Beneath the front left arm of a 225 g drone, one piece must close the arm's open channel and hold the motor end off the ground. From the hinge axis and the hinge lug's face (x along the arm, z up, mm), the arm's edge lies at z 1.9, drops between x 52 and 61 to z -0.7 under the motor at x 70.5, and is 10.1 wide, then 18.9 round the motor, where the arm is hollow to 16.6; screw bosses at x 21 and 48 end at z 3.2, a smaller one, 5.4 from the motor's axis and turned 60° toward the nose, ends at z 0.6, and a hollow spigot, centred 11.2 from that axis and turned 32.5° toward the nose, narrows from 5.4 x 7.7 at the edge to 4.6 x 7.1 at its tip, at z -12.5. Beyond the spigot the edge steps up to z 2.7, which leaves room for the leg's outer face. The ground is at z -33.8, a landing brings 25 N, an aerial strip 17 x 4 x 0.4 needs a place clear of metal, and the motor needs air from below; 60,000 a year.

Cover and leg are one ABS moulding, which saves a joint just where landings load it. ABS is light, and lets the aerial's signal through.

The leg is hollow with 1 mm walls, and the aerial is taped inside. It narrows from about 8 x 10 mm at the head to 5.6 x 8 at the foot, so the core draws out upward. The sole is 3 mm thick, because it meets stones. The arm's spigot fits inside with 0.1 mm a side and takes sideways knocks.

The cover is 1.2 mm thick and follows the step in the arm's edge. Two pegs locate it under the motor, and three slots of 1.2 x 5 mm let air in there. Three screws sit in wells 1.5 mm deep, so their heads don't stand out, and a broken leg comes off without touching the motor.

CAD program (build123d, mm):

```python
"""Left leg."""

import functools
import math
from collections import namedtuple
from build123d import *

WALL = 1.1
RIB = 1.0
DRAFT = 1.0
CORE_DRAFT = 0.6
SHUT_OFF = 4  # lean of the edges at which a mould's halves meet
PLAY = 0.1
CLEAR_D = 1.9
WELL_D = 3.6  # takes a screw's head
SMALL_WELL_D = 3.1
DECK_Z = 32.7  # roof of the battery bay
DECK_TOP = DECK_Z + WALL
Arm = namedtuple("Arm", "hinge lug sweep length fold inner top chamfer seam pad_seam pad_top mount step ramp scoop cover_from screws")
FRONT = Arm(hinge=(27.5, -36), lug=DECK_TOP, sweep=-24, length=70.5, fold=110, inner=5.2, top=11.5, chamfer=1.5, seam=1.9, pad_seam=-0.7,
            pad_top=6.3, mount=4.3, step=(10.2, 15.3), ramp=3.7, scoop=(9.5, 16.3), cover_from=6, screws=(21, 48))
REAR = Arm(hinge=(29, 32), lug=8.6, sweep=27.5, length=71, fold=114, inner=4.9, top=10.7, chamfer=1.3, seam=3.1, pad_seam=3.1,
           pad_top=9.3, mount=7.5, step=(10.4, 10.4), ramp=0.3, scoop=(11.2, 12.3), cover_from=14.4, screws=(21, 52))
ARM_OUTER = 4.9
ARM_WALL = 1.0
PAD_D = 18.9
PAD_FLARE = ((10.2, 6), (5, 7.5))  # blend into the beam: (before the motor, radius), (before the motor, half width)
PAD_DROP_X = (52, 61)  # where the underside drops to the pad
COVER_T, COVER_LEAN = 1.2, 12
PAD_BOSS = (15, 1)  # steps down under a rear motor: diameter, height
PAD_VENT, PAD_VENTS = (1.2, 5), (1.4, 3.8, 6.2)  # let air in under the motor: size, and places before its axis
COVER_SEAT = 1.5  # depth of the screws' wells
TONGUE = (5.5, 17)  # closes the rear arm's root
LEG_TURN = -32.5
LEG_HEAD = [(7.4, -5.1, 0.8), (14.4, -5.1, 0.9), (15.8, 0, 14), (14.4, 5.1, 0.9), (7.4, 5.1, 0.8)]
LEG_FOOT = [(7.8, -4.1, 0.8), (12.7, -4.1, 0.9), (13.7, 0, 10), (12.7, 4.1, 0.9), (7.8, 4.1, 0.8)]
LEG_HEAD_Z = 3.6
LEG_SPLIT = (13.1, 2.6)  # the outer face runs up with the cover: from x, to z
LEG_SOLE = 3
LEG_SCREW_R, LEG_SCREW_TURN = 5.4, -60
BOARD_HOLE = 1.7


def level(z):
    return Plane.XY.offset(z)


def across(y):
    """The plane (x, z) at y."""
    return Plane.XZ.offset(-y)


def slope(angle):
    return math.tan(math.radians(angle))


def oblong(middle, width, length, radius=0):
    return [(middle[0] + i * width / 2, middle[1] + j * length / 2, radius) for i, j in ((-1, -1), (1, -1), (1, 1), (-1, 1))]


def turned(corners, about, angle, hand=1):
    """Corners that are given in a frame at about, turned by angle; hand -1 mirrors their y."""
    c, s = math.cos(math.radians(angle)), math.sin(math.radians(angle))
    return [(about[0] + p[0] * c - hand * p[1] * s, about[1] + p[0] * s + hand * p[1] * c, *p[2:]) for p in corners]


def outline(corners, plane=Plane.XY, inset=0.0):
    """The face inside corners, with their radii, moved in all round by inset."""
    points = [Vector(c[0], c[1]) for c in corners]
    ahead = points[1:] + points[:1]
    ways = [(b - a).normalized() for a, b in zip(points, ahead)]
    inset *= math.copysign(1, sum(a.cross(b).Z for a, b in zip(points, ahead)))
    bends = []
    for k, corner in enumerate(corners):
        before, after = ways[k - 1], ways[k]
        half = math.atan2(before.cross(after).Z, before.dot(after)) / 2
        left = Vector(0, 0, 1).cross(before + after).normalized()
        tip = points[k] + left * (inset / math.cos(half))
        r = max(corner[2] - inset * math.copysign(1, half), 0.15) if corner[2:] and corner[2] else 0
        run = r * abs(math.tan(half))
        bends.append((tip - before * run, tip + left * math.copysign(r / math.cos(half) - r, half), tip + after * run, r))
    edges = []
    for (start, middle, end, r), following in zip(bends, bends[1:] + bends[:1]):
        edges += [Edge.make_three_point_arc(start, middle, end)] if r else []
        edges += [Edge.make_line(end, following[0])] if (following[0] - end).length > 1e-6 else []
    return plane * Face(Wire(edges))


def prism(corners, start, end, inset=0.0, mode=Mode.ADD, on=level):
    """Extrudes an outline from start to end."""
    extrude(outline(corners, on(start), inset), abs(end - start), dir=on(end).origin - on(start).origin, mode=mode)


def drafted(corners, root, tip, inset=0.0, lean=DRAFT, mode=Mode.ADD, on=level):
    """Extrudes an outline from root to tip, narrowing by the draft."""
    loft([outline(corners, on(root), inset), outline(corners, on(tip), inset + abs(tip - root) * slope(lean))], ruled=True, mode=mode)


def pegs(spots, d, root, tip, lean=CORE_DRAFT, mode=Mode.ADD, on=level):
    """Round bosses, or the cores of holes: d across at the tip, wider by the draft at the root."""
    height, way = abs(tip - root), on(tip).origin - on(root).origin
    planes = [Plane(on(root).from_local_coords(spot[:2]), z_dir=way) for spot in spots]
    add([Solid.make_cone(d / 2 + height * slope(lean), d / 2, height, p) if lean else Solid.make_cylinder(d / 2, height, p) for p in planes], mode=mode)


def holes(spots, d, mouth, floor, on=level):
    pegs(spots, d, mouth, floor, 0, Mode.SUBTRACT, on)


def screw_cups(spots, outside, root, seat, joint, well=WELL_D, clear=CLEAR_D):
    """Wells that sink a screw's head, from outside to seat, in cups that stand from root to joint."""
    pegs(spots, well + 2 * RIB, root, joint)
    pegs(spots, well, outside, seat, mode=Mode.SUBTRACT)
    holes(spots, clear, seat, joint)


def windows(slots, mouth, floor, mode=Mode.SUBTRACT):
    """Drafted ways for leads or air, each (middle, width, length)."""
    for middle, width, length in slots:
        drafted(oblong(middle, width, length, min(0.8, width / 2 - PLAY)), mouth, floor, mode=mode)


def arm_plan(arm, start):
    """The beam from start, with its blend into the motor pad."""
    (before, radius), (reach, half) = PAD_FLARE
    return [(start, -ARM_OUTER), (arm.length - before, -ARM_OUTER, radius), (arm.length - reach, -half),
            (arm.length - reach, half), (arm.length - before + (arm.inner - ARM_OUTER), arm.inner, radius), (start, arm.inner)]


def seam_profile(arm, drop=0.0):
    """All that lies under the seam of arm and cover (x, z), lowered by drop."""
    ramp = [(PAD_DROP_X[0], arm.seam - drop), (PAD_DROP_X[1], arm.pad_seam - drop)] if arm.seam != arm.pad_seam else []
    return [(-40, -60), (-40, arm.seam - drop), *ramp, (110, arm.pad_seam - drop), (110, -60)]


def on_leg(corners):
    return turned(corners, (FRONT.length, 0), LEG_TURN)


def leg_screw():
    return turned([(LEG_SCREW_R, 0)], (FRONT.length, 0), LEG_SCREW_TURN)


def leg_tongue(grow=0.0, mode=Mode.ADD):
    """Where the leg's outer face runs up with the cover."""
    x, z = LEG_SPLIT
    drafted(on_leg([(x, -8), (20, -8), (20, 8), (x, 8)]), z + grow, FRONT.pad_seam - 1, -grow, -SHUT_OFF, mode)


def cover_screws(arm):
    return [(x, (arm.inner - ARM_OUTER) / 2) for x in arm.screws]


@functools.cache
def leg_body(wall=0.0):
    foot = -FRONT.lug
    with BuildPart() as leg:
        loft([outline(on_leg(LEG_HEAD), level(LEG_HEAD_Z), wall), outline(on_leg(LEG_FOOT), level(foot + LEG_SOLE * wall), wall)], ruled=True)
        if not wall:
            fillet(leg.edges().group_by(Axis.Z)[0], 0.5)
    return leg.part


@functools.cache
def cover_moulding(arm):
    """Closes an arm from below; a front arm's cover carries the hollow leg."""
    motor, under, pad_under = [(arm.length, 0)], arm.seam - COVER_T, arm.pad_seam - COVER_T
    with BuildPart() as part:
        pegs(motor, PAD_D - 2 * COVER_T * slope(COVER_LEAN), arm.pad_seam, pad_under, COVER_LEAN)
        if arm is FRONT:
            prism(arm_plan(arm, arm.cover_from), pad_under, arm.seam, 0.05)
            prism(seam_profile(arm), -20, 20, mode=Mode.INTERSECT, on=across)
            prism(seam_profile(arm, COVER_T), -20, 20, mode=Mode.SUBTRACT, on=across)
            with BuildPart(mode=Mode.PRIVATE) as leg:
                prism(seam_profile(arm), -30, 30, on=across)
                leg_tongue()
                add(leg_body(), mode=Mode.INTERSECT)
            add(leg.part)
            add(leg_body(ARM_WALL), mode=Mode.SUBTRACT)
            screw_cups(leg_screw(), pad_under, arm.pad_seam, pad_under + COVER_SEAT, pad_under + COVER_SEAT + RIB, SMALL_WELL_D, BOARD_HOLE)
        else:
            drafted(arm_plan(arm, arm.cover_from), arm.seam, under, lean=COVER_LEAN)
            prism(oblong((sum(TONGUE) / 2, 0), TONGUE[1] - TONGUE[0], 2 * (ARM_OUTER - ARM_WALL - PLAY)), arm.seam, arm.seam + RIB)
            pegs(motor, PAD_BOSS[0] - PAD_BOSS[1], pad_under, pad_under - PAD_BOSS[1], 27)
            pegs(motor, PAD_BOSS[0] - 3.6, arm.pad_seam, arm.pad_seam - PAD_BOSS[1], 27, Mode.SUBTRACT)
        screw_cups(cover_screws(arm), under, arm.seam, under + COVER_SEAT, under + COVER_SEAT + RIB)
        windows([((arm.length - before, 0), *PAD_VENT) for before in PAD_VENTS], pad_under - PAD_BOSS[1] * (arm is REAR), arm.pad_seam)
        # Two pegs locate it in the pad
        pegs([(arm.length, y * (PAD_D / 2 - 1.2 * ARM_WALL - 0.8)) for y in (1, -1)], 1.4, arm.pad_seam, arm.pad_seam + 1.2, 3)
    return part.part


piece = cover_moulding(FRONT)

with BuildPart() as other:
    add(piece)
    mirror(about=Plane.XZ, mode=Mode.REPLACE)

result = other.part
```
